We need the rear half of the skirt round a litter robot's base. It hides casters and battery, takes knocks from trolleys and gets mopped. 2,000 a year.

Datum: floor, midway between the drive wheels; y to the rear, z up.

- Front skirt: ends at y = 0, with an outside half width of 260 mm at z = 22, 264 at z = 45, 266 at z = 70, 267 at z = 90, 269 at z = 110 and 270 from z = 135.
- Base plate: underside at z = 26, M4 threads at (±40, 237) and (±208, 113).
- Base cover: its seam runs at z = 146 to y = 20, then climbs at 45° to z = 226. Behind the seam the cover stays within a 265.5 mm radius.
- Upper body: underside at z = 222. The sensor slot below it must be closed at the back, but a light ring at 252 to 263 mm radius shines down there and must stay uncovered.
- Battery door: 169 × 121 mm, corner radius 9.5, centred at z = 90.
- Casters sweep to a 250 mm radius.

It must come off to the rear.

The skirt has to continue the front half's outline, close the slot and slide off backwards. A half-round shell does all three, and it leaves a mould along y without slides, so I mould it in ABS with a 3 mm wall.

The outside follows the front skirt from 260 to 270 mm radius and starts 0.25 mm behind the joint plane. The flank passes through all six of the front skirt's half widths from z = 22 to z = 135. A curve through those at z = 22, 70 and 110 alone would lie 1 mm inside the front skirt at z = 45 and stand 0.8 mm proud of it at z = 90. Without the point at z = 135 the curve would bulge 0.5 mm past the front skirt at the top of the joint; with it, 0.1 mm is left. Above z = 196 it leans inward at 45° and ends at 246 mm radius, z = 220. That leaves 2 mm under the upper body, which closes the slot, and at least 7 mm of air below the light ring.

The door's opening is 170 × 122 mm, for a 0.5 mm gap all round. Only 7 mm of wall remains below it. I ask the door's designer to draw its face through the same six points, or it would step up to 1 mm from the skirt.

Four tabs reach under the base plate. Their 5 mm slots are open toward the front, so the skirt slides off once the M4 screws are slackened. The tabs taper along y for draft.

The model, in build123d:

```python
"""Rear skirt."""

import math
from build123d import *

SIDES = (1, -1)
WALL = 3
SEAM = 0.5
SKIRT = [(22, 260, 286), (45, 264, 288), (70, 266, 287.5), (90, 267, 285), (110, 269, 281), (135, 270, 280), (160, 270, 280)]
SKIRT_Z = SKIRT[0][0]
REAR_SHOULDER = [(270, 196), (246, 220)]  # radius and height; it closes the lidar slot at the back
REAR_RISE = [(20, 146), (100, 226)]  # y and z of the seam where it climbs to that shoulder
DOOR = (170, 122)
DOOR_Z = 90
REAR_TABS = [(40, 237), (208, 113)]
TAB_W = 22
BASE_Z = 26


def across_y(y):
    """The plane at y with x to the right and z up; its normal points to the front."""
    return Plane.XZ.offset(-y)


def level(z):
    return Plane.XY.offset(z)


def both(points):
    """Points and their mirror images in x."""
    return [(side * p[0], *p[1:]) for p in points for side in SIDES]


def outline(corners):
    """A polygon through corners (u, v) or (u, v, radius)."""
    with BuildSketch() as sketch:
        with BuildLine():
            Polyline([c[:2] for c in corners], close=True)
        make_face()
        for u, v, radius in (c for c in corners if len(c) == 3 and c[2]):
            fillet(sketch.vertices().sort_by_distance((u, v, 0))[0], radius)
    return sketch.sketch


def prism(shape, plane, depth, taper=0):
    with BuildPart() as body:
        extrude(plane * shape, depth, dir=plane.z_dir, taper=taper)
    return body.part


def slot(length, width):
    with BuildSketch() as sketch:
        SlotOverall(length, width)
    return sketch.sketch


def panel(width, height, radius, at=(0, 0)):
    with BuildSketch() as sketch:
        with Locations(at):
            RectangleRounded(width, height, radius)
    return sketch.sketch


def behind_rise(lift=0):
    """All that lies behind the seam between rear skirt and base cover."""
    (y0, z0), (y1, z1) = REAR_RISE
    return prism(outline([(0, 0), (400, 0), (400, z1 + lift), (y1, z1 + lift), (y0, z0 + lift, 40), (0, z0 + lift)]), Plane.YZ.offset(-400), 800)


def rear_skirt_body(inset=0):
    (r0, z0), (r1, z1) = REAR_SHOULDER
    flank = [(half - inset, z - inset * (z == SKIRT_Z)) for z, half, _ in SKIRT[:-1]] + [(r0 - inset, z0 - 0.4 * inset)]
    with BuildPart() as body:
        with BuildSketch(Plane.YZ.rotated((0, 0, 180))):
            with BuildLine():
                Spline(flank, tangents=[(0.12, 1), (0, 1)])
                Polyline(flank[-1], (r1 - 2.4 * inset, z1 + inset), (0, z1 + inset), (0, flank[0][1]), flank[0])
            make_face()
        revolve(axis=Axis.Z)
    return body.part


def tabs(points, z, reach=80):
    """Forked, drafted tabs that run from each screw along y out to the wall; those at the sides reach it along x too."""
    with BuildPart() as forks:
        for x, y in points:
            way, web = math.copysign(1, y), reach / 2 * (abs(x) > abs(y))
            tip = Plane((x + math.copysign(web / 2, x), y - way * 5, z + WALL / 2), (1, 0, 0), (0, way, 0))
            add(prism(Face.make_rect(TAB_W + web, WALL - 0.22), tip, reach, taper=-0.55))
            add(prism(Pos(x, y - way * 6) * Rot(0, 0, 90) * slot(18, 5), level(z - 1), 5), mode=Mode.SUBTRACT)
    return forks.part


def door_opening(gap=0):
    return prism(panel(DOOR[0] - 2 * gap, DOOR[1] - 2 * gap, 10 - gap, (0, DOOR_Z)), across_y(400), 300)


with BuildPart() as skirt:
    add(rear_skirt_body())
    add(rear_skirt_body(WALL), mode=Mode.SUBTRACT)
    split(bisect_by=across_y(SEAM / 2), keep=Keep.BOTTOM)
    add(behind_rise(), mode=Mode.INTERSECT)
    add(door_opening(), mode=Mode.SUBTRACT)
    add(tabs(both(REAR_TABS), BASE_Z - WALL) & rear_skirt_body(WALL / 2))

result = skirt.part
```
